We need the plate that holds a servo's motor, sensor and lower gear bearings. Output axis x = y = 0; z from the case's rear face.

- Shell recess: floor z = 21.5, open below from x = -10 to 8.5, y = ±8.5; 38 x 18 mm, x -29 to 9, 2 mm radius posts at x = -28 and 8, y = ±7.75, with 1.6 mm blends into the walls; M1.6 threads at (-11.8, ±6.1).
- Bearing 13 x 3.5, top z = 23.8, x = 0.
- Bushes 2.6 long: 6.5 mm at x = -11.25 from z = 21.5; 4 mm at x = -20.65 from z = 26.7.
- Motor below, x = -20.1: 6 mm boss, M1.6 screws at y = ±6, pinion to z = 25.6.
- Wheels: 15.25 mm at x = -11.25, z 24.2 to 25.2; a hollow one round the 4 mm bush, bore 8.9, z 25.75 to 29.45, with a 15.15 mm rim up to z = 27.45; the output's, 17.5 mm at x = 0, from z = 28.
- Potentiometer: 9 mm square, face z = 19 with a 4.2 mm bush at x = 0, ears z = 15 at x = ±6.4 for 2 mm tapping screws.
- Board: front z = 10.7, 1.5 mm holes at (-5.5, -6.3), (3, 6.3).
- Front cover: 1.48 mm holes at x = -17.2 and -6.45, y = ±8, z 28.5 to 31.

Stall: 310 N each on bearing and large bush. 30,000 yearly.

The gear centres depend on how the bearing, both bushes and the motor's boss lie to each other, so one moulding in PA6-GF30 carries all four. The large bush presses on 6.5 x 2.3 mm of plastic: 310 N makes 21 MPa, and only for moments.

The plate is 2.3 mm thick. It has 0.15 mm of play in the recess, and eight crush ribs take that up and centre it. The heads of the two screws into the shell are sunk below its top, clear of the wheel above.

The small bush has to sit above the motor pinion, so a post rises there, 8.4 mm at its foot and 5.8 mm at its head, inside the hollow wheel. It is cut away on one side for the flat wheel, which slides in under the head. Side cheeks rise to z = 28.3 and carry four 1.5 mm dowels for the cover. Below, two bosses take the potentiometer's screws, and two long posts end in pegs for the board.

CAD program (FreeCAD, mm):

```python
"""Gear deck."""

import math
import FreeCAD as App
import Part
from FreeCAD import Vector

CASE_L = 40
CASE_W = 20
CASE_X = -10  # middle of the case, from the output axis
REAR_SEAM = 10.7
DRAFT = 0.6
WALL = 1
LEAD_IN = 0.3
SCREW_SPAN_X, SCREW_SPAN_Y = 36, 15.5
CORNERS = [(CASE_X + i * SCREW_SPAN_X / 2, j * SCREW_SPAN_Y / 2) for i in (-1, 1) for j in (-1, 1)]
LOBE_R, LOBE_BLEND = 2, 1.6  # posts round the case screws
PILOT_D = 1.6
PILOT_DEPTH = 4.6
PEG_PLAY = 0.1
# gears: module, teeth, tip (the blank's diameter)
MOTOR_PINION, WHEEL_A = (0.3, 9, 3.55), (0.3, 50, 15.25)
WHEEL_B = (0.3, 50, 15.15)
PINION_B, WHEEL_C = (0.4, 9, 4.68), (0.4, 38, 15.6)
PINION_C, OUTPUT_WHEEL = (0.5, 11, 6.88), (0.5, 34, 17.5)


def centres(pinion, wheel):
    return pinion[0] * (pinion[1] + wheel[1]) / 2


CENTRE_X = -centres(PINION_C, OUTPUT_WHEEL)
POST_X = CENTRE_X - centres(PINION_B, WHEEL_C)
MOTOR_X = CENTRE_X - centres(MOTOR_PINION, WHEEL_A)
PRESS = 0.02
PRESS_PLASTIC = 0.04
EDGE_BREAK = 0.15
BUSH_L, BUSH_PROUD = 2.6, 0.3
PIN_BUSH_D = 4
CENTRE_BUSH_D = 6.5
BEARING_OD = 13
BEARING_W = 3.5
OUTER_RING_BORE = 11.2
RING_RELIEF = 0.3
HOUSING_D = 15.6
DECK_LOW, DECK_TOP = 21.5, 23.8
DECK_PLAY, DECK_RIB_R, DECK_CRUSH, DECK_RIBS_X = 0.15, 0.6, 0.03, (-22, 2)  # crush ribs centre it in the shell
DECK_HOLES = [(-11.8, -6.1), (-11.8, 6.1)]
DECK_SEAT_D, DECK_SEAT_Z = 3.5, 22.4  # their heads lie sunk under wheel A
CHEEK_FROM, CHEEK_TO, CHEEK_Y, CHEEK_TOP = -19.5, -5, 7, 28.3  # side walls that carry the front cover's dowels
DOWELS = [(x, y) for x in (-17.2, -6.45) for y in (-8, 8)]
DOWEL_D = 1.5
DOWEL_TOP = 31
WINDOW_TOP, POST_D, POST_SHOULDER, POST_HEAD_D, POST_TOP = 25.9, 8.4, 26.7, 5.8, 29  # the post carries gear B over the motor pinion
GEAR_GAP, GEAR_A_SLIDE = 0.2, 1.3  # gear A slides in under the post's head
LOWER_BEARING_Z = DECK_TOP - BEARING_W
POST_BUSH_Z = POST_TOP + BUSH_PROUD - BUSH_L
MOTOR_BOSS_D = 6
MOTOR_HOLES = [(0, -6), (0, 6)]
MOTOR_CLEAR_D = 1.8
POT_H = 5
POT_TOP = 19
POT_HOLES, POT_EAR_T, POT_BOSS_D = [(-6.4, 0), (6.4, 0)], 1, 3.6
POT_EAR_Z = POT_TOP - POT_H + POT_EAR_T
POT_BUSH_D = 4.2
POT_BUSH_PLAY = 0.05
BOARD_T = 1
BOARD_PEGS, BOARD_PEG_D, BOARD_POST_D = [(-5.5, -6.3), (3, 6.3)], 1.5, 2.8
X_AXIS, Z_AXIS = Vector(1, 0, 0), Vector(0, 0, 1)


def arc(centre, r, start, end):
    """The short arc between two unit directions from its centre."""
    middle = (start + end).normalize()
    return Part.Arc(centre + start * r, centre + middle * r, centre + end * r).toShape()


def room_face(z, inset=0.0):
    """The inside of the case, clear of the four screw posts."""
    half_l, half_w = CASE_L / 2 - WALL - inset, CASE_W / 2 - WALL - inset
    lobe, blend = LOBE_R + inset, LOBE_BLEND - inset
    reach = lobe + blend
    dx = math.sqrt(reach ** 2 - (half_w - blend - SCREW_SPAN_Y / 2) ** 2)
    dy = math.sqrt(reach ** 2 - (half_l - blend - SCREW_SPAN_X / 2) ** 2)
    corners = []
    for i, j in ((-1, -1), (1, -1), (1, 1), (-1, 1)):
        x, y = CASE_X + i * SCREW_SPAN_X / 2, j * SCREW_SPAN_Y / 2
        screw = Vector(x, y, z)
        by_long = Vector(x - i * dx, j * (half_w - blend), z)
        by_short = Vector(CASE_X + i * (half_l - blend), y - j * dy, z)
        from_long = (by_long - screw).normalize()
        from_short = (by_short - screw).normalize()
        arcs = [
            (by_long, blend, Vector(0, j, 0), from_long * -1),
            (screw, lobe, from_long, from_short),
            (by_short, blend, from_short * -1, Vector(i, 0, 0)),
        ]
        if i == j:  # these corners are entered from the short side
            arcs = [(centre, r, end, start) for centre, r, start, end in reversed(arcs)]
        corners.append(arcs)
    edges = []
    for k, arcs in enumerate(corners):
        edges += [arc(*a) for a in arcs]
        centre, r, _, end = arcs[-1]
        next_centre, next_r, next_start, _ = corners[(k + 1) % 4][0]
        edges.append(Part.LineSegment(centre + end * r, next_centre + next_start * next_r).toShape())
    return Part.Face(Part.Wire(edges))


def bearing_seat(mouth_z, floor_z):
    """A seat that grips a bearing's outer ring, with a lead-in at its mouth."""
    seat_d, way = BEARING_OD - PRESS_PLASTIC, math.copysign(LEAD_IN, floor_z - mouth_z)
    points = [(0, mouth_z), (seat_d + LEAD_IN, mouth_z), (seat_d, mouth_z + way), (seat_d, floor_z), (0, floor_z), (0, mouth_z)]
    section = Part.Face(Part.makePolygon([Vector(d / 2, 0, z) for d, z in points]))
    return section.revolve(Vector(0, 0, 0), Z_AXIS, 360)


def cylinder(x, y, d, z_from, z_to):
    return Part.makeCylinder(d / 2, z_to - z_from, Vector(x, y, z_from))


def pillar(x, y, d, root_z, end_z):
    """A round boss with draft, d across at its root."""
    length = abs(end_z - root_z)
    end_r = d / 2 - length * math.tan(math.radians(DRAFT))
    return Part.makeCone(d / 2, end_r, length, Vector(x, y, root_z), Vector(0, 0, math.copysign(1, end_z - root_z)))


def deck_ribs():
    """Where the crush ribs stand: on the long sides, and against the four screw posts."""
    back = DECK_RIB_R - DECK_CRUSH
    sides = [(x, side * (CASE_W / 2 - WALL - back)) for x in DECK_RIBS_X for side in (-1, 1)]
    step = (LOBE_R + back) * math.cos(math.radians(45))
    return sides + [(x - math.copysign(step, x), y - math.copysign(step, y)) for x, y in CORNERS]


def peg(d, length):
    """A moulded peg with a lead-in, standing on z = 0."""
    pin = Part.makeCylinder(d / 2, length)
    return pin.makeChamfer(LEAD_IN, [e for e in pin.Edges if e.CenterOfMass.z > length - 0.01])


def hanging_peg(d, length):
    return peg(d, length).rotated(Vector(0, 0, 0), X_AXIS, 180)


def cheek_block(x_from, x_to, half_y, grow_x, grow_y):
    """A block as high as the cheeks, symmetric about y = 0, that grows on each side towards its top."""
    block = Part.makeWedge(
        x_from, DECK_TOP, -half_y, -half_y - grow_y, x_from - grow_x,
        x_to, CHEEK_TOP, half_y, half_y + grow_y, x_to + grow_x,
    )
    return block.rotated(Vector(0, 0, 0), X_AXIS, 90)


wheel_a_r = WHEEL_A[2] / 2 + GEAR_GAP
post = pillar(POST_X, 0, POST_D, DECK_TOP, POST_SHOULDER)
post = post.cut(cylinder(CENTRE_X, 0, 2 * wheel_a_r, DECK_TOP, POST_SHOULDER))
post = post.fuse(pillar(POST_X, 0, POST_HEAD_D, WINDOW_TOP, POST_TOP)).removeSplitter()

cheek_h = CHEEK_TOP - DECK_TOP
grow = cheek_h * math.tan(math.radians(DRAFT))
cheeks = cheek_block(CHEEK_FROM, CHEEK_TO, CASE_W / 2 - WALL - DECK_PLAY, -grow, -grow)
clearances = [
    cheek_block(CHEEK_FROM - 1, CHEEK_TO + 1, CHEEK_Y, 0, grow),
    cheek_block(CENTRE_X, CENTRE_X + GEAR_A_SLIDE, wheel_a_r, 0, grow),
]
for x, turn in ((CENTRE_X, 90), (CENTRE_X + GEAR_A_SLIDE, -90)):
    half_cone = Part.makeCone(wheel_a_r, wheel_a_r + grow, cheek_h, Vector(x, 0, DECK_TOP), Z_AXIS, 180)
    clearances.append(half_cone.rotated(Vector(x, 0, 0), Z_AXIS, turn))
for x, wheel in ((0, OUTPUT_WHEEL), (POST_X, WHEEL_B)):
    r = wheel[2] / 2 + GEAR_GAP
    clearances.append(Part.makeCone(r, r + grow, cheek_h, Vector(x, 0, DECK_TOP)))
cheeks = cheeks.cut(clearances).removeSplitter()

deck = room_face(DECK_LOW, DECK_PLAY).extrude(Vector(0, 0, DECK_TOP - DECK_LOW))
deck = deck.makeChamfer(LEAD_IN, [e for e in deck.Edges if e.CenterOfMass.z < DECK_LOW + 0.01])
added = []
for x, y in deck_ribs():
    added.append(hanging_peg(2 * DECK_RIB_R, DECK_TOP - DECK_LOW - LEAD_IN).translated(Vector(x, y, DECK_TOP)))
added += post.Solids
added += cheeks.Solids
for x, y in DOWELS:
    added.append(peg(DOWEL_D, DOWEL_TOP - CHEEK_TOP).translated(Vector(x, y, CHEEK_TOP)))
added.append(pillar(0, 0, HOUSING_D, DECK_LOW, POT_TOP))
for x, y in POT_HOLES:
    added.append(pillar(x, y, POT_BOSS_D, DECK_LOW, POT_EAR_Z))
for x, y in BOARD_PEGS:
    added.append(pillar(x, y, BOARD_POST_D, DECK_LOW, REAR_SEAM))
    added.append(hanging_peg(BOARD_PEG_D - PEG_PLAY, BOARD_T + 2 * LEAD_IN).translated(Vector(x, y, REAR_SEAM)))
deck = deck.multiFuse(added).removeSplitter()

holes = [
    bearing_seat(DECK_TOP, LOWER_BEARING_Z),
    cylinder(0, 0, OUTER_RING_BORE, LOWER_BEARING_Z - RING_RELIEF, LOWER_BEARING_Z),
    cylinder(0, 0, POT_BUSH_D + POT_BUSH_PLAY, POT_TOP - 1, DECK_TOP),
]
for x, y in POT_HOLES:
    holes.append(cylinder(x, y, PILOT_D, POT_EAR_Z, POT_EAR_Z + PILOT_DEPTH))
# the motor's boss is tight in it, and that sets the first mesh's centres
holes.append(cylinder(MOTOR_X, 0, MOTOR_BOSS_D - PRESS, DECK_LOW, WINDOW_TOP))
holes.append(Part.makeCone(MOTOR_BOSS_D / 2 + EDGE_BREAK, MOTOR_BOSS_D / 2 - EDGE_BREAK, LEAD_IN, Vector(MOTOR_X, 0, DECK_LOW)))
for x, y in MOTOR_HOLES:
    holes.append(cylinder(MOTOR_X + x, y, MOTOR_CLEAR_D, DECK_LOW - 1, DECK_TOP + 1))
for x, y in DECK_HOLES:
    holes.append(cylinder(x, y, MOTOR_CLEAR_D, DECK_LOW, DECK_TOP))
    # the head's way in also grazes the cheek
    holes.append(cylinder(x, y, DECK_SEAT_D, DECK_SEAT_Z, 2 * DECK_TOP - DECK_LOW))
for x, d, z in ((CENTRE_X, CENTRE_BUSH_D, DECK_LOW), (POST_X, PIN_BUSH_D, POST_BUSH_Z)):
    holes.append(cylinder(x, 0, d - PRESS_PLASTIC, z, z + BUSH_L))
deck = deck.cut(holes).removeSplitter()

result = deck
Part.show(result)
```
